Please draw the cap that holds a robot's forearm on its elbow shaft. It is in full view of customers through a window, so it should look finished.

The forearm is 8 mm thick at the joint. Behind it, the shaft's head has three M3 threads, 8 mm deep, equally spaced at 9 mm from the axis. The forearm has matching 3.4 mm holes. A 10 mm spigot on the shaft centres the forearm and ends 2 mm below its front face, so the cap has nothing to centre on but the screws.

The drive's peak torque is 6 N m, carried by friction between forearm and shaft. Cables loop nearby, so no head or sharp edge may stand out. Sugary air, daily wiping, 300 a year.

The cap is in effect a thick washer shared by three screws: it spreads their grip over the forearm and closes the hole over the spigot. At 6 N m, each screw point has to hold 6 / 0.009 / 3 = 222 N by friction.

It is turned from aluminium 6061-T6 bar and anodised green, which stands daily wiping and gives the joint its colour.

- Thickness 8 mm: the counterbores are 3 mm deep, so M3 heads lie flush and 5 mm of metal remains under them. A 20 mm screw then reaches 7 mm into the shaft.
- Diameter 28 mm: the 6 mm counterbores end 12 mm from the axis, which leaves 2 mm of wall, and 0.5 mm at the chamfered front.
- A 1.5 mm chamfer round the front edge keeps cables from catching.

The rear is flat, since the spigot ends below the forearm's face.

The part in CadQuery (millimetres):

```python
"""Elbow cap."""

import cadquery as cq

CLEAR = {2.5: 2.9, 3: 3.4, 4: 4.5, 5: 5.5, 6: 6.6, 8: 9}
# the elbow joint's sizes
HUB_R = 9
HUB_SCREW = 3
CAP = 28
CAP_T = 8


def counterbore(screw):
    return 1.5 * screw + 1.5


cap = (
    cq.Workplane("XY")
    .circle(CAP / 2)
    .extrude(CAP_T)
    .faces(">Z")
    .edges()
    .chamfer(1.5)
    .faces(">Z")
    .workplane(origin=(0, 0, CAP_T))
    .polarArray(HUB_R, 60, 360, 3)
    .cboreHole(CLEAR[HUB_SCREW], counterbore(HUB_SCREW), HUB_SCREW)
)

result = cap
```
